Something must stop a vise from being wound open until its tower leaves the spindle. Measure outward from the spindle's far end face.

That end is tapped M16 x 1.5 left-hand, 22 mm deep. The spindle itself carries a right-hand M24 x 2 thread, and its nut runs outward past the end. The nut must stop with its rear face 9 mm beyond it. The nut's thread is open to about 21.5 mm. Around it lies a soft wiper 27 mm in diameter, then steel out to 39.9 mm. A circlip behind the nut leaves only a 31 mm opening between its lugs.

An operator may run into the stop with the full 100 Nm, and it mustn't work loose. It is removed for service with an ordinary spanner or socket. 400 a year, exposed to coolant.

The left-hand thread does half the locking: as the spindle turns to open, the nut's friction on the stop tightens it. When the spindle is turned back from a hard stop, the same friction works to unscrew it, so the stop must be drawn up to 100 Nm and set with medium-strength threadlocker. I turn the part from tempered 42CrMo4, mill its hexagon and blacken it.

The M16 shank is 18 mm long. A 4 mm relief, 13.6 mm in diameter with round corners, lets the threading tool run out. A 21 mm shoulder seats on the spindle's end, and the nut's thread passes over it.

At 9 mm a flange begins, 30 mm in diameter and 6 mm thick. It overlaps the nut's steel by 1.5 mm all round outside the wiper, and clears the circlip's lugs by 0.5 mm. A hexagon 17 mm across flats and 5 mm high takes the spanner.

The model, in build123d:

```python
"""Stop screw."""

from build123d import *

GAP_MAX = 300
ARCH_DEPTH = 13
THREAD_END = 188
ROOT_R = 1.5
NUT_L = 34
STOP_THREAD = 16
STOP_L = 18
STOP_RELIEF_D = 13.6
STOP_RELIEF_W = 4
STOP_EDGE = 1
STOP_SEAT_D, STOP_D, STOP_T, STOP_HEX_AF, STOP_HEX_L = 21, 30, 6, 17, 5
STOP_FACE = GAP_MAX / 2 + ARCH_DEPTH + NUT_L - THREAD_END

shank, relief, back = STOP_THREAD / 2, STOP_RELIEF_D / 2, STOP_FACE + STOP_T
with BuildPart() as screw:
    with BuildSketch() as section:
        Polygon((-STOP_L, 0), (back, 0), (back, STOP_D / 2), (STOP_FACE, STOP_D / 2), (STOP_FACE, STOP_SEAT_D / 2),
                (0, STOP_SEAT_D / 2), (0, relief), (shank - relief - STOP_RELIEF_W, relief), (-STOP_RELIEF_W, shank),
                (STOP_EDGE - STOP_L, shank), (-STOP_L, shank - STOP_EDGE), align=None)
        fillet(section.vertices().group_by(Axis.Y)[1], ROOT_R)
    revolve(axis=Axis.X)
    with BuildSketch(Plane.YZ.offset(back)):
        RegularPolygon(STOP_HEX_AF / 2, 6, major_radius=False)
    extrude(amount=STOP_HEX_L)

result = screw.part
```
